A status display sits on top of a robot's ABS shroud and sticks out over its front. Support the part that hangs free.

Datum: the shroud's flat top and the upper end of its front face. The display's bezel is 136 mm wide, 102 mm long and 6 mm thick, lies on the shroud's top and reaches 45 mm beyond the front. That face is straight over the middle 130 mm and leans back by 3°; its top edge has a 6 mm radius, and its wall is only 2.3 mm thick. A laser scanner's head stands 22 mm ahead of the bezel, and the deck lies 52 mm below the top.

The display weighs 90 g. It rides with the lift, indoors. 200 a year.

With 90 g to carry, what matters is a level face and a good bond to a thin, leaning wall. I print it in PA12: the back has to copy the shroud's lean and its rounded edge, and 200 a year don't pay for a mould.

The top is a 3 mm deck, 128 mm wide, level with the shroud's top and ending flush with the bezel's front. Three gussets, each 4 mm thick, run from that edge down to a back wall 15 mm deep. They leave two open bays of 58 mm, so there is little material and no trapped powder.

The back is the shroud's own surface, set off by 0.1 mm for adhesive. Bonding needs no holes in the 2.3 mm wall, and the 15 mm depth spreads the display's leverage over it.

The part in CadQuery (millimetres):

```python
"""Display shelf. A bracket with three gussets, bonded to the shroud's nose and level with its top.

The origin is on the floor under the robot's middle, with the lift down; the front looks toward -y.
The shroud's top lies at z = 229.3, and its front face ends there at y = -324.7."""

from math import radians, tan
import cadquery as cq

SHROUD_WALL = 2.3
GLUE = 0.1
SHROUD_CORNERS = [(246, 110), (218, 186), (72, 328)]
SHROUD_Z = 166
DISPLAY = (136, 102, 6)
DISPLAY_Y = -319
DISPLAY_SHELF, DISPLAY_SHELF_T, GUSSET_T = (128, 48, 15), 3, 4  # carries the display beyond the shroud's nose
FRAME_Z = 187
FRAME_T = 10
FRAME_TOP = FRAME_Z + FRAME_T
PILLAR_H = 30
SHROUD_TOP = FRAME_TOP + PILLAR_H + SHROUD_WALL


def nose(width):
    """The drafted front of the lift shroud, with its rounded top edge."""
    y = -SHROUD_CORNERS[-1][1]
    top_y = y + (SHROUD_TOP - SHROUD_Z) * tan(radians(3))
    return (
        cq.Workplane("YZ")
        .polyline([(y, SHROUD_Z), (top_y, SHROUD_TOP), (y + 50, SHROUD_TOP), (y + 50, SHROUD_Z)])
        .close()
        .extrude(width / 2, both=True)
        .faces(">Z").edges("<Y")
        .fillet(6)
    )


width, reach, drop = DISPLAY_SHELF
front, bay = DISPLAY_Y - DISPLAY[1] / 2, (width - 3 * GUSSET_T) / 2

shelf = (
    cq.Workplane("YZ", origin=(0, front, SHROUD_TOP))
    .polyline([(0, 0), (0, -DISPLAY_SHELF_T), (reach - 8, -drop), (reach, -drop), (reach, 0)])
    .close()
    .extrude(width / 2, both=True)
)
bays = (
    cq.Workplane("XY", origin=(0, front, SHROUD_TOP - DISPLAY_SHELF_T))
    .pushPoints([(side * (bay + GUSSET_T) / 2, 0) for side in (-1, 1)])
    .rect(bay, 2 * (reach - 7))
    .extrude(-drop)
)

result = shelf.cut(bays).cut(nose(width + 10).translate((0, -GLUE, 0)))
```
